Two cabinet modules of a tape library are stacked, and a robot travels through both. This piece is the floor of each module. Origin: centre line, front wall's face, underside.

- Leave x ±105.9 open from the front to y 487.2, for robot, racks and end walls.
- Side panels: inner faces x ±219.8, to y 760; 3.3 holes at y 55, 380, 705, z 12.5.
- Front wall's flange: 3.3 holes at x 125 and 180, y 11.5.
- Wall tabs, 1.2 x 20, along y: x ±208.1 (left y 130, 275, 420; right 240, 330, 420); (-134, 21.2), (128.5, 507.2), (-134, 738.8). Along x: (±170, 486.6).
- Module below: 4 mm pins (-170, 70), (-190, 600); M3 clamp screws x ±113, y 50, 464.
- Cover below: M3 screws x ±190, y 25, 466, 735.
- Loads: up to 120 N per column wall; a 3 kg door on a 4 mm pin at (-213.5, -12.5).
- Dry room; 4,000 a year.

Nearly half of the floor is open, with many seats round the openings, so I make it from one sheet: galvanised steel, 1.21 mm, punched on a turret and folded. At 4,000 a year that needs no die, and the bare zinc bonds to its neighbours.

The opening is 212 mm wide and runs to y = 487.3. Flanges 20 mm high stiffen both long edges and take the side panels' rivets. Tab slots are 20.2 x 1.4 mm, 0.2 mm over the tabs.

The locating pins get 4.4 mm holes and the clamp screws 3.8, so the pins place the module and the screws only clamp. The cover's screws come from below into drawn collars; with the sheet these give 2.3 mm of thread. The front wall's rivets are countersunk underneath, so that modules lie flat on each other.

An ear runs forward round the hinge pin, with 5 mm of steel beyond its centre. The flange starts at y = 8, behind the ear. A second opening behind the aisle, 280 x 184 mm, saves 0.5 kg.

CAD program (CadQuery, mm):

```python
"""Bottom deck."""

from math import sqrt
import cadquery as cq

HALF = 221
DEPTH = 760
T = 1.21
BEND_R = 1.6
B = T + BEND_R
COLLAR, CLEAR3 = 1.1, 3.4  # height of a tapped collar; hole for M3
INNER = HALF - T
SIDES = (-1, 1)
NOSE = 1.5  # sides, decks and covers stand out before the front frame
RIVET_Y, RIVET_Z, RIVET_HOLE = (55, 380, 705), 12.5, 3.3
DECK_FLANGE = 20
AISLE_X = 106
AISLE_END = 486
COVER_SCREWS = [(s * 190, y) for s in SIDES for y in (25, 466, 735)]
STACK_SCREWS = [(s * 113, y) for s in SIDES for y in (50, 464)]
STACK_PINS = [(-170, 70), (-190, 600)]
PIN = 4
TAB, BULKHEAD_TAB_X, WALL_TABS = 20, 170, {-1: (130, 275, 420), 1: (240, 330, 420)}
FRAME_RIVETS = [(125, 11.5), (180, 11.5)]
RIB_X = -134
BAY_RIB_X = 128.5
RIB_W = 40
RIBS = [(RIB_X, T, 1), (BAY_RIB_X, AISLE_END + T, 1), (RIB_X, DEPTH - T, -1)]  # x, the wall's inner face, the way from it
WALL_X = 207.5
PIVOT = (-213.5, -12.5)
EAR_R = 5

edge = INNER - B
aisle_back = AISLE_END + T + 0.1

# the sheet, with the aisle open to the front and the hinge ear
outline = [
    (-edge, DEPTH),
    (-edge, 5),
    (PIVOT[0] - EAR_R, 5),
    (PIVOT[0] - EAR_R, PIVOT[1] - EAR_R),
    (PIVOT[0] + 20, PIVOT[1] - EAR_R),
    (PIVOT[0] + 20, -NOSE),
    (-AISLE_X, -NOSE),
    (-AISLE_X, aisle_back),
    (AISLE_X, aisle_back),
    (AISLE_X, -NOSE),
    (edge, -NOSE),
    (edge, DEPTH),
]
wall_windows = [(s * (WALL_X + T / 2), y) for s in SIDES for y in WALL_TABS[s]]
rib_windows = [(x, y + way * RIB_W / 2) for x, y, way in RIBS]
bulkhead_windows = [(s * BULKHEAD_TAB_X, AISLE_END + T / 2) for s in SIDES]

deck = (
    cq.Workplane("XY")
    .polyline(outline).close()
    .extrude(T)
    .pushPoints([(0, (AISLE_END + DEPTH) / 2)])
    .rect(280, DEPTH - AISLE_END - 90)
    .cutThruAll()
    .pushPoints(wall_windows + rib_windows)
    .rect(T + 0.2, TAB + 0.2)
    .cutThruAll()
    .pushPoints(bulkhead_windows)
    .rect(TAB + 0.2, T + 0.2)
    .cutThruAll()
    .pushPoints(STACK_PINS)
    .circle((PIN + 0.4) / 2)
    .cutThruAll()
    .pushPoints([PIVOT])
    .circle(PIN / 2)
    .cutThruAll()
    .pushPoints(STACK_SCREWS)
    .circle((CLEAR3 + 0.4) / 2)
    .cutThruAll()
)

# a square bend and its leg on each side
outer_r, c = B, sqrt(0.5)
flange = (
    cq.Workplane("XZ", origin=(0, DEPTH, 0))
    .moveTo(edge, 0)
    .threePointArc((edge + outer_r * c, B - outer_r * c), (INNER, B))
    .lineTo(INNER, DECK_FLANGE)
    .lineTo(INNER - T, DECK_FLANGE)
    .lineTo(INNER - T, B)
    .threePointArc((edge + BEND_R * c, B - BEND_R * c), (edge, T))
    .close()
    .extrude(DEPTH - 8)
)
rivets = (
    cq.Workplane("YZ")
    .pushPoints([(y, RIVET_Z) for y in RIVET_Y])
    .circle(RIVET_HOLE / 2)
    .extrude(HALF + 1, both=True)
)
deck = deck.union(flange).union(flange.mirror("YZ")).cut(rivets)

# drawn and tapped M3 collars
collars = (
    cq.Workplane("XY", origin=(0, 0, T))
    .pushPoints(COVER_SCREWS)
    .circle((3 + T) / 2)
    .extrude(COLLAR)
)
deck = deck.union(collars).pushPoints(COVER_SCREWS).circle(3 / 2).cutThruAll()

# countersinks from below
deck = (
    deck.copyWorkplane(cq.Workplane("YX"))
    .pushPoints([(y, x) for x, y in FRAME_RIVETS])
    .cskHole(RIVET_HOLE, 6, 120, depth=T + 1)
)

result = deck
```
